Below each arm tip of a multirotor, this piece closes the rubber mount that holds the motor. Its upper side bears on a rubber pad, 42 mm round with flats 34 mm apart. Four M2.5 screws come down from the motor side at (±13, ±11.5) mm from the motor axis, inside 4 mm sleeves that stop on this piece, and reach 4 mm past its upper face. The motor's 8 N of lift passes through it into the pad, together with the squeeze on the rubber and constant vibration. It hangs in the open air at the end of the arm, where every gram counts, and 1,800 are needed a year.

The screws reach only 4 mm past the upper face, too little for this plate and a lock nut beneath it. So the plate itself is the nut: aluminium 2.5 mm thick, tapped M2.5, which gives five and a half turns of thread. Unlike a lock nut, a plain thread can shake loose, so each screw goes in with threadlocker of a grade that a hex key still undoes.

It is laser-cut from sheet, then drilled and tapped in a jig so that the four threads line up with the sleeves, and tumbled to take off the sharp edges. The outline follows the pad, so the rubber is supported to its rim, with 2 mm radii where the flats meet the round.

A 16 mm hole in the middle saves about 1.4 g a piece. It leaves 8 mm of metal between its edge and each thread, where the screws pull.

CAD program (build123d, mm):

```python
"""Clamp plate."""

from build123d import *

MOUNT_D = 42
MOUNT_FLATS = 34
CLAMP_T = 2.5
MOUNT_SCREWS = (26, 23)
MOUNT_CORNER = 2
CLAMP_BORE = 16
BOTH = (1, -1)


def grid(x, y):
    return [(i * x / 2, j * y / 2) for i in BOTH for j in BOTH]


def mount_outline(hole):
    with BuildSketch() as sketch:
        Circle(MOUNT_D / 2)
        Rectangle(MOUNT_D + 1, MOUNT_FLATS, mode=Mode.INTERSECT)
        fillet([v for v in sketch.vertices() if abs(v.Y) > 1], MOUNT_CORNER)
        with Locations(*grid(*MOUNT_SCREWS)):
            Circle(hole / 2, mode=Mode.SUBTRACT)
    return sketch.sketch


with BuildPart() as plate:
    extrude(mount_outline(2.5), CLAMP_T)  # tapped M2.5
    Hole(CLAMP_BORE / 2)

result = plate.part
```
